If a user pours 0.5 l too much into a chiller's stainless tank, this part must lead the surplus out behind the housing before it reaches the cover. It is welded into a 12.1 mm hole in the tank's rear wall; from the hole's axis the full level is 34 mm up and the cover's underside 44 mm up, a pump casing is lowered past 37 mm inside the wall, and outside the part passes a grommet of 12 mm bore in a plate 60 mm behind the wall. A hose of 12 mm bore is pushed on beyond the housing's rear face, 87 mm behind the wall. It meets water, glycol and ethanol without pressure, and 2,500 are made a year.

A plain hole at the full level would put the outlet close under the rim. Instead the tube enters lower down and turns up inside the tank, so its mouth alone sets the level. The mouth is 36 mm above the hole's axis: 2 mm over the full level, so that a correctly filled tank loses nothing, and 8 mm under the cover.

I bend it from stainless 304 tube of 12 x 1 mm, which bears the liquids, welds to the tank and fills the grommet. The one bend has a radius of 18 mm and ends before the wall, so a straight piece lies in the hole. The upright leg leaves 8 mm of play to the pump casing as it is lowered past.

The outer end reaches 17 mm past the housing and has a bead of 13 mm to hold the hose. The bent end can't pass the hole, so the tube goes in from inside the tank. A finished bead would not pass either, and it is therefore formed once the tube is through. The edge of the outer end is chamfered 0.3 mm for the hose.

CAD program (CadQuery, mm):

```python
"""Overflow, in the chiller's coordinates: y to the rear, z up. The hole's axis lies at x = 0, z = 370, the wall's inner face there at y = 371."""

import cadquery as cq

RISER = (12, 1)  # tube: diameter, wall
HOSE_R = 18  # bend radius
BEAD = (1, 3)
BRIM_Y, BRIM_Z, OVERFLOW_Z, OVERFLOW_END, DEBURR = 348, 406, 370, 475, 0.3  # the overflow's mouth lies 2 over the level of 4 l


def revolved(*profile):
    """Round piece from (diameter, z) corners, z running into the tube from its end."""
    return (
        cq.Workplane("YZ", origin=(0, OVERFLOW_END, OVERFLOW_Z))
        .polyline([(-z, d / 2) for d, z in profile])
        .close()
        .revolve(360, (0, 0), (1, 0))
    )


(d, wall), (rise, long) = RISER, BEAD

path = (
    cq.Workplane("YZ")
    .moveTo(BRIM_Y, BRIM_Z)
    .lineTo(BRIM_Y, OVERFLOW_Z + HOSE_R)
    .tangentArcPoint((BRIM_Y + HOSE_R, OVERFLOW_Z), relative=False)
    .lineTo(OVERFLOW_END, OVERFLOW_Z)
)
tube = (
    cq.Workplane(cq.Plane(origin=(0, BRIM_Y, BRIM_Z), xDir=(1, 0, 0), normal=(0, 0, -1)))
    .circle(d / 2)
    .circle(d / 2 - wall)
    .sweep(path)
)

# a bead for a hose 2 before its chamfered end
outside = [(d, 2), (d + rise, 2 + long / 3), (d + rise, 2 + 2 * long / 3), (d, 2 + long)]
result = (
    tube
    .union(revolved(*outside))
    .cut(revolved(*[(u - 2 * wall, z) for u, z in outside]))
    .cut(revolved((d - 2 * DEBURR, 0), (d + 2 * DEBURR, 2 * DEBURR), (d + 2 * DEBURR, 0)))
)
```
